In the arm lock of a folding drone, a hand lever swings 48° about this pin while a 6 mm eye-bolt shank passes across the pin's middle and pulls on it with 3 kN. The lever is 32 mm wide. From its mid-width, a plain bush of 12 mm bore, pressed into the lever's 14 mm bore, sits from 7.4 to 15.4 mm on either side. The eye bolt's nut bears on the pin through disc springs 12.5 mm across. The pin must stay in the lever, and must not swivel or creep on the shank. It lives outdoors in spray and wash water, and is worked several times a day. Four go into each aircraft, 6,000 a year.

Bending decides the material. With the pull taken at the middle and the bushes' centres 11.4 mm away, the moment is 1,500 N × 11.4 mm = 17 N·m. The 6.1 mm cross hole and the springs' spot face leave about 207 mm⁴ of section there, so the stress is near 410 MPa. A soft stainless steel would yield. I turn the pin from 420 stainless, harden it to 44 HRC and grind it to 11.95 mm, which also gives the bushes a hard running face.

The springs need a flat to push on, so a 13 mm spot face is cut 4 mm from the axis, square to the cross hole. On an 11.95 mm pin that flat is 8.9 mm wide, which leaves 1.4 mm on either side of the hole under the springs' inner edge. Cut 5 mm from the axis, it would be only 6.5 mm wide and leave 0.2 mm a side. The deeper face raises the bending stress from about 370 to 410 MPa, which the hardened steel still bears easily. A 16 mm head, 1.5 mm thick, stops the pin on one side of the lever, where it overlaps the cheek by 1 mm all round. A 14 mm head would be no wider than the bore that holds the bushes: it could sink 0.6 mm past the cheek and then rest only on a pressed-in bush. An 8 mm groove for an E-clip, just outside the other cheek, holds it on the far side.

An M4 thread runs in from the head to the cross hole. A soft-tipped set screw there presses on the shank and keeps the pin from swivelling.

The model, in FreeCAD:

```python
"""Lever pin. The link passes through it; the nut and disc springs on its spot face set the lock's preload, and a nylon-tipped screw keeps it from swivelling"""

import FreeCAD as App
import Part
from FreeCAD import Vector

X = Vector(1, 0, 0)
Z = Vector(0, 0, 1)
LEVER_PIN_D = 12

LEVER_HALF = 16
LEVER_PIN_R = (LEVER_PIN_D - 0.05) / 2
PIN_TIP, PIN_HEAD, E_CLIP_GROOVE = LEVER_HALF + 3, -LEVER_HALF - 1.5, 8  # DIN 6799
NUT_SEAT = 4  # from the axis; leaves the springs 1.4 on either side of the hole
CIRCLIP_W = 1.1

# (radius, height)
LEVER_PIN = [
    (0, PIN_TIP),
    (LEVER_PIN_R - 0.5, PIN_TIP),
    (LEVER_PIN_R, PIN_TIP - 0.5),
    (LEVER_PIN_R, LEVER_HALF + CIRCLIP_W),
    (E_CLIP_GROOVE / 2, LEVER_HALF + CIRCLIP_W),
    (E_CLIP_GROOVE / 2, LEVER_HALF),
    (LEVER_PIN_R, LEVER_HALF),
    (LEVER_PIN_R, -LEVER_HALF),
    (8, -LEVER_HALF),  # the head is wider than the lever's 14 mm bore
    (8, PIN_HEAD),
    (0, PIN_HEAD),
]
points = [Vector(r, 0, z) for r, z in LEVER_PIN]
profile = Part.Face(Part.makePolygon(points + points[:1]))
pin = profile.revolve(Vector(0, 0, 0), Z, 360)

spot_face = Part.makeCylinder(13 / 2, 2, Vector(NUT_SEAT + 2, 0, 0), -X)
link_hole = Part.makeCylinder(6.1 / 2, LEVER_PIN_D, Vector(NUT_SEAT, 0, 0), -X)
screw_hole = Part.makeCylinder(4 / 2, 17, Z * PIN_HEAD, Z)  # M4, opens into the link's hole

for hole in (spot_face, link_hole, screw_hole):
    pin = pin.cut(hole)

result = pin.removeSplitter()
Part.show(result)
```
